The round inspection hatch on a robot's sludge hood is pressed shut by a lever, and pairs of this part hold the three M10 pins: the lever's hinge, the lid's pivot and the eye of the clamping bolt. In every pair a 12 mm thick piece turns between the two, and the pin lies 22 mm above the surface they are welded to, which is a flat 6 mm lid for one pair and, for two pairs, a 3 mm sheet rolled to 225 mm radius, with the lugs standing along its straight direction. A hand-tightened wheel pulls each one on the sheet away from its base with up to 2.5 kN and presses each one on the lid down with up to 5 kN, and a year's ten machines need 60.

Three pins at the same height above their bases allow one lug for all six places, so a single outline is cut. It is 36 mm high and 32 mm wide at the foot, with rounded top corners and a 10.1 mm hole 22 mm up.

On the rolled sheet the lugs stand along its straight direction, close to either side of the hatch's middle line. The sheet falls away by less than half a millimetre under them, so a straight foot fits both the hood and the flat lid.

The plate is 6 mm thick. Beside the hole about 20 mm of width remain: 2.5 kN / (20 × 6) = 21 MPa, and on the lid the pin presses with 5 kN / (10 × 6) = 83 MPa. Mild steel is ample for both. The 32 mm foot spreads the pull along a longer weld on the 3 mm sheet, which is the weaker partner.

The model, in CadQuery:

```python
"""Hatch lug."""

import cadquery as cq

SIDE_T = 6
LUG_H = 22
HATCH_PIN_BORE = 10.1

result = (
    cq.Workplane("XY")
    .polyline([(16, 0), (15, LUG_H + 14), (-15, LUG_H + 14), (-16, 0)])
    .close()
    .moveTo(0, LUG_H)
    .circle(HATCH_PIN_BORE / 2)
    .extrude(SIDE_T)
    .edges("|Z and >Y")
    .fillet(13)
)
```
